A braided pull line has to turn two corners on a printed plastic frame without sawing into it. Design the guide that sits at each corner.

- Seat: a 5 mm hole through a plastic boss 3.5 mm thick and 9.4 mm wide. Datum: the face from which the guide goes in.
- Line: two strands of 0.6 mm side by side, pulled at up to 100 N.
- Turn: about 40 degrees at one corner and 75 at the other, in different directions to the hole's axis. The line leans from that axis by up to about 22 degrees at the first and 44 at the second.
- Motion: 19 mm of travel at each grip, both ways.
- The line is threaded by hand. Friction here comes straight off the grip.
- Two in each product, 20 a year.

Under a hard turn, the line presses on the guide with up to 2 x 100 x sin 37.5 = 122 N. Plastic would groove, so the guide is brass, turned from rod.

The bore is one continuous curve: 2 mm at the throat, opening to 3.7 mm at both ends over a length of 4.3 mm. That gives a bend radius of about 3.1 mm, five times the strand's thickness. It works for a line arriving from any side at up to 43 degrees to the axis, where the curve ends, so one part serves both corners. At the harder one, the last degree of the bend falls on the rounded edge. The throat passes the two strands, 1.2 mm wide together, with room for threading.

A knurled 5.05 mm shank presses into the 5 mm hole, and a head 6.5 mm across and 0.8 thick stops it at the boss. The bells are bored from both ends. Tumbling then smooths the bore and rounds the edges where the line leaves.

CAD program (CadQuery, mm):

```python
"""Liner. Polished brass eyelet for the pull line, with a knurled shank; z = 0 is the underside of its head."""

import cadquery as cq

GUIDE_T = 3.5
LINER_D, LINER_TIGHT, LINER_BORE, LINER_MOUTH, LINER_HEAD_D, LINER_HEAD = 5, 0.05, 2, 3.7, 6.5, 0.8

mouth, shank, head = LINER_MOUTH / 2, (LINER_D + LINER_TIGHT) / 2, LINER_HEAD_D / 2

result = (
    cq.Workplane("XZ")
    .moveTo(mouth, -LINER_HEAD)
    .lineTo(head, -LINER_HEAD)
    .lineTo(head, 0)
    .lineTo(shank, 0)
    .lineTo(shank, GUIDE_T - 0.3)
    .lineTo(shank - 0.3, GUIDE_T)
    .lineTo(mouth, GUIDE_T)
    .threePointArc((LINER_BORE / 2, (GUIDE_T - LINER_HEAD) / 2), (mouth, -LINER_HEAD))
    .close()
    .revolve(360, (0, 0, 0), (0, 1, 0))
)
```
